An electronics cabinet in a boat's hold may stand among petrol vapour and bilge damp, so its lid must seal. You are asked for the seal; 24 a year.

- It is bonded to a flat stainless rim whose inner edge is a square of 372 mm with 6 mm corner radii.
- Round it lies a metal spacer, 2.28 mm thick, whose inner edge is a square of 394 mm. The lid is screwed hard down on that spacer.
- The lid is thin stainless sheet, held by screws about 140 mm apart, all outside the seal.
- It is opened for service a few times a year.

The spacer fixes the squeeze, so nobody can overtighten the seal or leave it slack. I only have to choose a sheet that is thick enough: 3.2 mm pressed to 2.28 mm is 29%, a sound squeeze for closed-cell nitrile sponge (NBR/PVC). EPDM sponge would keep out the damp, but petrol swells and softens it. A solid rubber would push the thin lid up between its screws.

Between rim edge and spacer there are 11 mm. The ring is 10 mm wide, flush with the rim inside, and leaves 1 mm for the sponge to spread and for placing it by hand.

It is knife-cut as one closed ring of 392 mm, without joints at the corners; a laser would drive hydrogen chloride out of the PVC. No screw passes through it, so it has no holes to seal.

The part in FreeCAD (millimetres):

```python
"""Cabinet gasket."""

import FreeCAD as App
import Part
from FreeCAD import Vector

GASKET_W = 10
CABINET = 400
CABINET_RIM = 14
CABINET_GASKET_T = 3.2


def rounded(width, height, radius):
    x, y = width / 2, height / 2
    cx, cy = x - radius, y - radius
    up = Vector(0, 0, 1)
    edges = [
        Part.makeLine(Vector(-cx, -y, 0), Vector(cx, -y, 0)),
        Part.makeCircle(radius, Vector(cx, -cy, 0), up, 270, 360),
        Part.makeLine(Vector(x, -cy, 0), Vector(x, cy, 0)),
        Part.makeCircle(radius, Vector(cx, cy, 0), up, 0, 90),
        Part.makeLine(Vector(cx, y, 0), Vector(-cx, y, 0)),
        Part.makeCircle(radius, Vector(-cx, cy, 0), up, 90, 180),
        Part.makeLine(Vector(-x, cy, 0), Vector(-x, -cy, 0)),
        Part.makeCircle(radius, Vector(-cx, -cy, 0), up, 180, 270),
    ]
    return Part.Face(Part.Wire(edges))


def cabinet_plan(inset):
    return rounded(CABINET - 2 * inset, CABINET - 2 * inset, 20 - inset)


outline = cabinet_plan(CABINET_RIM - GASKET_W)
opening = cabinet_plan(CABINET_RIM)
thickness = CABINET_GASKET_T

result = outline.extrude(Vector(0, 0, thickness)).cut(opening.extrude(Vector(0, 0, thickness)))
Part.show(result)
```
